This piece closes the right end of a taping machine's base and carries the supply reel's arm. From the middle of the end's lower outer edge, the deck's top is 88 mm up, with a 3 mm deep rebate from 6.5 to 24.5 mm inward; a foot strip lies underneath, 0 to 60 mm inward; 2 mm flanks stand 190 mm to front and rear, upright for 38 mm, then leaning in at 30°. The arm's foot sits 92 to 150 mm to the rear with a 30 N reel 391 mm outside it, a regulator's 30 mm neck passes 128 mm to the front and 40 mm up, a rail lock presses on it 79.5 mm up, and a capped trough needs the top 12 mm free from 8 to 70 mm to the front; the shop needs 150 a year and can tumble nothing over 300 mm.

Deck and foot strip lie square to the end, so one folded sheet can join both to the arm. It is 3 mm DC01 steel, laser-cut, with a 24 mm flange at the top and a 42 mm flange at the foot. The top flange fills the deck's rebate and lies flush under three countersunk M4 screws; two M5 screws hold the strip.

The reel alone loads the arm's foot with 30 N × 0.39 m = 11.7 N·m. Four M6 holes in rows 50 mm apart turn this into 11.7 / 0.05 = 234 N on the upper pair. The rows lie 18 mm above the lower fold and 20 mm below the upper one, so the pull enters near the folds.

Beyond the flanges the web runs on as flat ears, which end 0.2 mm inside the flanks. A notch 62 mm wide and 12 mm deep leaves the trough free. At 376 mm the plate is too long for the tumbler, so its edges are brushed before powder coating.

The part in CadQuery (millimetres):

```python
"""Right end plate."""

import math
import cadquery as cq

CLEAR = {4: 4.5, 5: 5.5, 6: 6.6}
EDGE_BREAK = 0.3  # on the cut edges of sheets too long for the tumbler
BASE_X, BASE_Y = 368, 190  # half length, half depth
BASE_Z, BASE_H, SKIRT_H = 40, 88, 38
SLOPE = 30  # the shoulders lean in from the upright
DECK_T = 12
SIDE_T = 2
END_T, END_TOP_X, END_FOOT_X, END_TOP_Y, END_FOOT_Y = 3, 344, 326, 124, 150
END_SCREW_X, END_SCREWS_Y = 353, (-117, 45, 110)
STRIP_X = 338
STRIP_SCREWS_Y = (-84, 84)
TAPE_W = 72
TAPE_FLANGE = 3
REAR_Y = -6
LANE_Y = REAR_Y + TAPE_FLANGE - TAPE_W / 2
POCKET_W = 60
TROUGH_Y = [LANE_Y + s * (POCKET_W / 2 + 1) for s in (-1, 1)]
ARM_FOOT_SCREWS = [(y, z) for y in (106, 136) for z in (58, 108)]
REGULATOR_AT = (-128, 80)  # y, z
COS, TAN = (f(math.radians(SLOPE)) for f in (math.cos, math.tan))


def break_edges(part, t):
    """Both sides of a folded sheet's cut rim, as brushing leaves them; laser and brake work to the piece before it is brushed."""
    rim = [edge for face in part.faces("%PLANE").vals() if face.Area() < t * face.outerWire().Length() / 2 for edge in face.Edges()]
    edges = [edge for edge in rim if sum(edge.isSame(other) for other in rim) == 1]
    return part.newObject(edges).chamfer(EDGE_BREAK)


def shoulder_y(height, inset=0):
    """Half depth of the base at a height on its sloping shoulder."""
    return BASE_Y - (height - SKIRT_H) * TAN - inset / COS


inset, bend = SIDE_T + 0.2, 2 * END_T
top, foot = END_TOP_X - BASE_X, END_FOOT_X - BASE_X
notch_z = BASE_H - bend - 2

# folded sheet
part = (
    cq.Workplane("XZ")
    .moveTo(foot, 0)
    .lineTo(-bend, 0)
    .tangentArcPoint((0, bend), relative=False)
    .lineTo(0, BASE_H - bend)
    .tangentArcPoint((-bend, BASE_H), relative=False)
    .lineTo(top, BASE_H)
    .lineTo(top, BASE_H - END_T)
    .lineTo(-bend, BASE_H - END_T)
    .tangentArcPoint((-END_T, BASE_H - bend), relative=False)
    .lineTo(-END_T, bend)
    .tangentArcPoint((-bend, END_T), relative=False)
    .lineTo(foot, END_T)
    .close()
    .extrude(END_FOOT_Y, both=True)
)

part = (
    part.copyWorkplane(cq.Workplane("YZ"))
    .moveTo(-BASE_Y, notch_z)
    .rect(BASE_Y - END_TOP_Y, BASE_H - notch_z, centered=False)
    .moveTo(END_TOP_Y, notch_z)
    .rect(BASE_Y - END_TOP_Y, BASE_H - notch_z, centered=False)
    .moveTo(TROUGH_Y[0], BASE_H - DECK_T)
    .rect(TROUGH_Y[1] - TROUGH_Y[0], DECK_T, centered=False)  # notch for the deck's trough and its cap
    .cutBlind(-50)
)

# ears that fill the base's flanks
ear = (
    cq.Workplane("YZ")
    .polyline([
        (END_FOOT_Y, bend + 2),
        (END_FOOT_Y + END_T, bend + 2),
        (END_FOOT_Y + END_T, inset),
        (BASE_Y - inset, inset),
        (BASE_Y - inset, SKIRT_H - inset * math.tan(math.radians(SLOPE / 2))),
        (shoulder_y(BASE_H - inset, inset), BASE_H - inset),
        (END_TOP_Y + END_T, BASE_H - inset),
        (END_TOP_Y + END_T, notch_z),
        (END_TOP_Y, notch_z),
        (END_TOP_Y, bend + 2),
    ])
    .close()
    .extrude(-END_T)
    .edges("|X")
    .filter(lambda e: e.Center().y > END_FOOT_Y + END_T + 1)
    .fillet(2)
)
part = part.union(ear).union(ear.mirror("XZ"))

part = break_edges(part, END_T)

part = (
    part.copyWorkplane(cq.Workplane("YZ"))
    .pushPoints([(y, z - BASE_Z) for y, z in ARM_FOOT_SCREWS])
    .hole(CLEAR[6], END_T)
    .copyWorkplane(cq.Workplane("YZ"))
    .pushPoints([(REGULATOR_AT[0], REGULATOR_AT[1] - BASE_Z)])
    .hole(30.5, END_T)
    .copyWorkplane(cq.Workplane("XY", origin=(0, 0, BASE_H)))
    .pushPoints([(END_SCREW_X - BASE_X, y) for y in END_SCREWS_Y])
    .cskHole(CLEAR[4], 2 * 1.12 * 4, 90, END_T)
    .copyWorkplane(cq.Workplane("XY", origin=(0, 0, END_T)))
    .pushPoints([(STRIP_X - BASE_X, y) for y in STRIP_SCREWS_Y])
    .hole(CLEAR[5], END_T)
)

result = part
```
